Liquid leaves a reusable glass laboratory syringe through this tip, which joins the glass to standard Luer tubing. Datum: the end face towards the syringe.
- A glass nipple, 7 mm outside with a 2 mm bore, enters 5 mm and is cemented in.
- An O-ring, 2.5 mm bore and 1 mm cord, seals against the nipple's end face and keeps liquid off the cement.
- The outlet is a male Luer cone to ISO 80369-7: 3.925 to 3.990 mm at its end, 6% taper, at least 7.5 mm long.
- A separate threaded lock collar, 10 mm outside and 8 mm long, is pressed on around the cone. Its socket is 8.4 mm wide and 2.5 mm deep. The cone must stand at least 2.1 mm proud of it.
- Pressure is 4.2 bar. The tip is autoclaved at 121 °C and rinsed with water and ethanol.
- Make 2,000 a year.

The tip touches the sample and goes through the autoclave, so I use 316 stainless, turned and then polished.

From the syringe end inward there is a socket, 7.3 mm wide and 5 mm deep, which leaves 0.15 mm all round the nipple for cement. At its bottom a recess of 4.6 mm diameter and 0.8 mm depth holds the O-ring and squeezes its 1 mm cord by 20%. Pressure then acts only inside the ring: 0.42 MPa on 17 mm² is about 7 N, so the cement has little to carry.

The hub is 10 mm across, flush with the collar. A spigot of 8.44 mm gives the collar 0.04 mm of interference, and a shallow waist lies just behind it. The cone is 3.96 mm at its end, near the middle of the tolerance, and 7.8 mm long. It stands 2.3 mm proud of the collar. The 1.8 mm bore leaves a wall of 1.1 mm at the cone's end and holds about 31 µl.

CAD program (FreeCAD, mm):

```python
"""Luer tip."""

import FreeCAD as App
import Part
from FreeCAD import Vector

NIPPLE_D = 7
NIPPLE_IN = 5
HUB_D = 10
HUB_L = 7.7
WAIST_D = 9
WAIST_L = 0.8
SPIGOT_D = 8.4
SPIGOT_L = 2.5
PRESS = 0.04
SOCKET_D = NIPPLE_D + 0.3
TIP_GLAND = (4.6, 0.8)
LUER_TIP, LUER_TAPER, LUER_L, LUER_BORE = 3.96, 0.06, 7.8, 1.8  # ISO 80369-7 male Luer
CHAMFER = 0.4


def turned(profile):
    """A round body from its (radius, z) corners."""
    points = [Vector(r, 0, z) for r, z in profile]
    face = Part.Face(Part.makePolygon(points + points[:1]))
    return face.revolve(Vector(0, 0, 0), Vector(0, 0, 1), 360)


def hub_profile():
    root, spigot, waist = HUB_L + SPIGOT_L, (SPIGOT_D + PRESS) / 2, HUB_L - WAIST_L
    return [(HUB_D / 2, waist - CHAMFER), (WAIST_D / 2, waist), (WAIST_D / 2, HUB_L), (spigot, HUB_L), (spigot, root - 0.3), (spigot - 0.3, root),
            ((LUER_TIP + LUER_TAPER * LUER_L) / 2, root), (LUER_TIP / 2, root + LUER_L)]


length = HUB_L + SPIGOT_L + LUER_L
tip = turned([(0, 0), (HUB_D / 2 - CHAMFER, 0), (HUB_D / 2, CHAMFER), *hub_profile(), (0, length)])
tip = tip.cut(Part.makeCylinder(LUER_BORE / 2, length + 2, Vector(0, 0, -1)))
tip = tip.cut(Part.makeCylinder(TIP_GLAND[0] / 2, NIPPLE_IN + TIP_GLAND[1]))
tip = tip.cut(Part.makeCylinder(SOCKET_D / 2, NIPPLE_IN))

result = tip
Part.show(result)
```
